Body of a servo motor: it holds the stator core, joins the front flange to the rear housing and carries heat away.

- Datum: the front flange's face, z = 0. The rear housing's face lies at z = 103.
- Core: steel, 70.12 ± 0.015 across, from z = 13, either 60 or 80 long. It must hold 9 Nm with the housing at 120 °C, with no keys or screws.
- Front end winding: 64 across, from z = 5 to 13.
- Front spigot: 67.92 across, 2 long. Rear spigot: 69.92 across, 2 long.
- Four M4 tie bolts run the full length at x = ±35, y = ±20.
- Four M5 screws with 8.5 mm heads hold the flange on a 90 mm circle, at 45° to the sides. The heads stand 5 mm high on the flange's face.
- The flange is 80 square; stay within 85, but within 40 of the axis on the -y side: between z = 78 and 103 a cable gland reaches in to y = -40.5 there.
- Core and both end pieces must share one earth.
- 1500 a year.

At 1500 a year and 103 mm each, about 155 m of one section pays for an extrusion die, so everything that runs lengthwise goes into the profile: the 80 mm square, the four 4.5 mm bolt holes, four corner grooves 11 mm wide for the flange screws, and eight shallow grooves in the sides. Only bore and ends are machined.

The core is held by shrinkage. The bore is 70 JS7, so the loosest pair has 0.09 mm of interference. Aluminium outgrows steel by 0.00077 mm per kelvin on this diameter, so it grips to about 137 °C. Heating to 170 °C opens the bore by 0.24 mm for assembly. The tightest pair, 0.15 mm, stretches the wall to about 0.15 / 70 x 69 GPa = 148 MPa on average, if the core doesn't give. The wall is about 6.5 mm thick on average but only 4.5 mm behind the corner grooves, where the stress comes to about 148 x 6.5 / 4.5 = 214 MPa. That is over the alloy's yield of 170 MPa, so the tightest housings can stretch for good there. They still grip: the yielded wall pulls with 170 x 4.5 = 765 N per mm of length, that of the loosest pair with about 89 x 6.5 = 580 N. First parts need checking.

The front is bored to 68, which leaves a shoulder for the core and 2 mm of air round the winding. Bore and end faces stay free of anodising, for the earth.

The part in build123d (millimetres):

```python
"""Stator housing. Heated to 170 C and shrunk on the stator, so tightly that it still grips at the rated temperature. Its bore and both end faces are masked from the anodising, so that core, flange and rear housing share one earth. Here the housing runs from z = 12 to 115: take off 12 for the brief's z."""

import math
from functools import cache
from build123d import *

FRAME = 80
FRAME_CORNER = 104
MOTOR_CIRCLE = 45
RELIEF_R = 5.5
FLANGE_T = 12
HOUSING_END = 115
STATOR_D = 70
STATOR_START = 25
FRONT_BORE = 68
TIE_SCREWS = [(x, y) for x in (-35, 35) for y in (-20, 20)]
CLEARANCE = {2.5: 2.9, 3: 3.4, 4: 4.5, 5: 5.5, 6: 6.6, 8: 9, 10: 11}
LEAD = 0.5  # lead-in chamfer
CUT = Mode.SUBTRACT


def outline(corners):
    """A face through (x, y) corners; a third number rounds the corner, or chamfers it if negative."""
    points, runs = [Vector(*c[:2]) for c in corners], []
    for i, corner in enumerate(corners):
        p, size = points[i], corner[2] if len(corner) > 2 else 0
        a, b = (points[i - 1] - p).normalized(), (points[(i + 1) % len(points)] - p).normalized()
        half = math.radians(a.get_angle(b)) / 2
        back = size / math.tan(half) if size > 0 else -size
        runs.append((p + a * back, p + (a + b).normalized() * (size / math.sin(half) - size) if size > 0 else None, p + b * back))
    edges = []
    for i, (start, middle, end) in enumerate(runs):
        if (end - start).length > 1e-6:
            edges.append(Edge.make_line(start, end) if middle is None else Edge.make_three_point_arc(start, middle, end))
        if (runs[(i + 1) % len(runs)][0] - end).length > 1e-6:
            edges.append(Edge.make_line(end, runs[(i + 1) % len(runs)][0]))
    face = Face(Wire(edges))
    return face if face.normal_at().Z > 0 else -face


def slab(face, start, end, mode=Mode.ADD, plane=Plane.XY):
    extrude(plane.offset(start) * face, amount=end - start, dir=plane.z_dir, mode=mode)


def level(z):
    return Plane.XY.offset(z)


def sink(plane, spots, profile, under=False):
    """Cuts a hole of (radius, depth) steps at each spot of the plane, from above it or from under it."""
    way = 1 if under else -1
    tool = Solid.revolve(Plane.XZ * outline([(0, way * profile[0][1]), *((r, way * d, *corner) for r, d, *corner in profile), *([(0, way * profile[-1][1])] if profile[-1][0] else [])]), 360, Axis.Z)
    add([tool.moved(Location(plane) * Pos(*spot)) for spot in spots], mode=CUT)


def seat(d, depth, start=0, lead=LEAD):
    return [(d / 2 + lead, start), (d / 2, start + lead), (d / 2, depth)]


def box_outline(length, width, corner=0, x=0, y=0):
    return outline([(x + i * length / 2, y + j * width / 2, corner) for i, j in ((-1, -1), (1, -1), (1, 1), (-1, 1))])


AXIS = [(0, 0)]


@cache
def motor_square(relieved=False):
    corner = math.sqrt((FRAME_CORNER / 2) ** 2 - (FRAME / 2) ** 2)
    with BuildSketch() as square:
        add(box_outline(FRAME, FRAME, corner - FRAME / 2))
        if relieved:
            for i in range(4):
                add(Rot(0, 0, 45 + 90 * i) * box_outline(30, 2 * RELIEF_R, RELIEF_R, x=MOTOR_CIRCLE + 15 - RELIEF_R), mode=CUT)
    return square.sketch


@cache
def stator_section():
    with BuildSketch() as profile:
        add(motor_square(True))
        with Locations(*(Rot(0, 0, a) * Pos(FRAME / 2 + 1.2, y) for a in range(0, 360, 90) for y in (-12, 12))):
            Circle(2, mode=CUT)
        with Locations(*TIE_SCREWS):
            Circle(CLEARANCE[4] / 2, mode=CUT)
    return profile.sketch


length = HOUSING_END - FLANGE_T
with BuildPart() as housing:
    slab(stator_section(), FLANGE_T, HOUSING_END)
    sink(level(HOUSING_END), AXIS, seat(STATOR_D, HOUSING_END - STATOR_START))
    sink(level(FLANGE_T), AXIS, seat(FRONT_BORE, length), under=True)

result = housing.part
```
